Wire is wound straight onto the teeth of a servo motor's stator. At each end of the stack, one insulator must keep it off the steel and shape the end turns. Datum: the stack's end face and the motor's axis.

- Stack: bore 112 mm; twelve teeth 16 mm wide, the first at 0°; slots out to 80.6 mm from the axis, with 5.6 mm mouths that a winding needle enters.
- Slot liners reach 2 mm past the stack.
- Coil: 2.3 mm wire, the first layer from 59.5 to 80.7 mm along the tooth, three layers deep, about 16 mm high over the liners' ends.
- The coil's start rises 79.35 mm along the tooth and 9.4 mm beside its middle. It is laser-welded in a 6.4 mm eye above the coil.
- An insulating disc, 114 to 162.6 mm across, rests 18.5 mm above the stack.
- Holes in the stack: 4 mm, radius 83.5, on both axes. Leads pass at 90°.
- Surrounding bore: 172 mm. Winding at 140 °C, then potted.
- 10,000 a year.

One moulding covers all twelve teeth and serves both ends of the stack. PPS with 40% glass stands the winding's 140 °C and stays stiff under the wire's pull.

A 2 mm ring follows the outline of the slots, level with the liners' ends. On each tooth a half-round saddle of 7.9 mm radius lets the wire bend evenly, with no sharp corner under the enamel. The saddles are cored from the stack's side, so their walls stay near 2 mm and do not sink.

Walls 2.2 mm thick at the foot stand at both ends of each saddle and hold the end turns. The inner ones carry the disc. The outer ones reach only 0.3 mm under its edge, so a disc that shifts can sag there by about 0.6 mm, onto the coils. The disc must grow to 163 mm across: it then reaches 0.5 mm over these walls, more than the 0.35 mm that its holes let it shift on the coils' ends, and still stops where the leads' holes begin. The inner wall is nearly as wide as the tooth. The outer one is only 10 mm wide, which leaves about 3.5 mm sideways from its top to the weld on the coil's start. Two tapered pegs locate the ring in the stack, and two open slots let the leads past. These slots also cut into the backs of the outer walls at 90° and 270°, which are the weak spots: 1.1 mm is left at the foot and 0.6 mm at the top. The wire presses on them up to 12.6 mm above the stack, where 0.8 mm is left. That is only in the middle: on either side of the slot, 3 mm of the wall stays about 1.9 mm thick. If the wire's whole pull, about 100 N, pushed sideways on these two strips 1.6 mm above the saddle, it would load them with 100 × 1.6 / 3.8 = 42 MPa, and the moulding bears over 150 MPa. The tall walls are drafted by 1 degree, so that they leave the mould.

CAD program (build123d, mm):

```python
"""End insulator."""

import math
from build123d import *

STATOR_BORE = 112
SLOTS, TOOTH_W, SLOT_FLOOR, TIP_EDGE, TIP_SLOPE = 12, 16, 80.6, 58, 18
SLOT_MOUTH = 5.6  # this width stays free between the finished coils, down to the floor: the lane of a 4.5 winding needle
CHANNEL_D, CHANNEL_R = 4, 83.5  # four lengthwise channels; the top one takes the brake's leads
FILM_T = 0.25
FILM_R = 0.75
LINER_PLAY = 0.02
INSULATOR_T, INSULATOR_D, INSULATOR_WALL_T, INSULATOR_WALL_H = 2, 171, 2.2, 16.5
OUTER_WALL_W = 10  # it holds the end turn's crown, and stands clear of the weld on the coil's start
WIRE_PITCH = 2.65
FIRST_TURN = 60.8
LAYERS = [[7, 6, 5, 4, 3, 2, 1, 0], [1, 2, 3, 4, 5, 6], [5, 4]]  # places of the 16 turns along the tooth
DOWN = (Align.CENTER, Align.CENTER, Align.MAX)


def mirrored(side):
    return [(x, -y, *radius) for x, y, *radius in side] + side[::-1]


def outline(corners, plane=Plane.XY):
    """A polygon; a corner's third number is its radius."""
    with BuildSketch(plane) as sketch:
        Polygon(*[corner[:2] for corner in corners], align=None)
        for radius in sorted({corner[2] for corner in corners if len(corner) == 3}):
            places = [corner[:2] for corner in corners if corner[2:] == (radius,)]
            fillet([v for v in sketch.vertices() if any(math.dist((v.X, v.Y), place) < 0.001 for place in places)], radius)
    return sketch.sketch


def under_tip(y, inset=0.0):
    """A point on the underside of a tooth's tip, or that much off it, in a slot that lies along +x."""
    slope = math.radians(TIP_SLOPE)
    return TIP_EDGE + inset / math.cos(slope) + (y - SLOT_MOUTH / 2) * math.tan(slope), y


def slot_corners(inset=0.0):
    """Half a slot that lies along +x: the edge of the tooth's tip, the root of the tip, and the corner of the floor."""
    half = math.pi / SLOTS
    flank = lambda x: x * math.tan(half) - (TOOTH_W / 2 + inset) / math.cos(half)
    root = flank(under_tip(0, inset)[0]) / (1 - math.tan(half) * math.tan(math.radians(TIP_SLOPE)))
    return [under_tip(SLOT_MOUTH / 2, inset), under_tip(root, inset), (SLOT_FLOOR - inset, flank(SLOT_FLOOR - inset))]


def slot_outline(inset=0.0):
    edge, root, floor = slot_corners(inset)
    radius = FILM_R + FILM_T + LINER_PLAY - inset
    return mirrored([(STATOR_BORE / 2 - 2, SLOT_MOUTH / 2), edge, (*root, radius), (*floor, radius)])


def slotted_ring(outside, bore):
    with BuildSketch() as ring:
        Circle(outside / 2)
        Circle(bore / 2, mode=Mode.SUBTRACT)
        with PolarLocations(0, SLOTS, start_angle=180 / SLOTS):
            add(outline(slot_outline()), mode=Mode.SUBTRACT)
    return ring.sketch


def saddle_ends():
    return FIRST_TURN - WIRE_PITCH / 2, FIRST_TURN + (max(LAYERS[0]) + 0.5) * WIRE_PITCH


def saddle_walls():
    inner, outer = saddle_ends()
    with BuildSketch() as walls:
        with Locations((inner - INSULATOR_WALL_T / 2, 0)):
            Rectangle(INSULATOR_WALL_T, TOOTH_W - 0.1)
        with Locations((outer + INSULATOR_WALL_T / 2, 0)):
            Rectangle(INSULATOR_WALL_T, OUTER_WALL_W)
    return walls.sketch


def saddle_cores():
    inner, outer = saddle_ends()
    with BuildPart() as cores:
        with BuildSketch():
            with PolarLocations((inner + outer) / 2, SLOTS):
                Rectangle(outer - inner, TOOTH_W - 2 * INSULATOR_T)
        extrude(amount=TOOTH_W / 2 - 0.1, taper=1.5)
        fillet(cores.edges().group_by(Axis.Z)[-1].filter_by(lambda edge: edge.length > TOOTH_W), 5.5)
    return cores.part


inner, outer = saddle_ends()
with BuildPart() as bobbin:  # a round saddle for the end turns, between two walls
    with BuildSketch(Plane.YZ.offset(inner - 1)):
        with Locations((0, INSULATOR_T)):
            Circle(TOOTH_W / 2 - 0.1)
            Rectangle(TOOTH_W, TOOTH_W, align=(Align.CENTER, Align.MAX), mode=Mode.SUBTRACT)
    extrude(amount=outer - inner + 2)
    with BuildSketch(Plane.XY.offset(INSULATOR_T)):
        add(saddle_walls())
    extrude(amount=INSULATOR_WALL_H, taper=1)
with BuildPart() as insulator:
    extrude(slotted_ring(INSULATOR_D, STATOR_BORE + 1), amount=INSULATOR_T)
    with PolarLocations(0, SLOTS):
        add(bobbin.part)
    add(saddle_cores(), mode=Mode.SUBTRACT)
    with PolarLocations(CHANNEL_R, 2):  # pegs in two of the stator's channels
        Cone(CHANNEL_D / 2 - 0.3, CHANNEL_D / 2 - 0.1, 3, align=DOWN)
    with BuildSketch():  # the other two stay open
        with PolarLocations(CHANNEL_R + 1.9, 2, start_angle=90):
            SlotCenterToCenter(3, CHANNEL_D + 0.2)
    extrude(amount=INSULATOR_T + INSULATOR_WALL_H, taper=-0.6, mode=Mode.SUBTRACT)

result = insulator.part
```
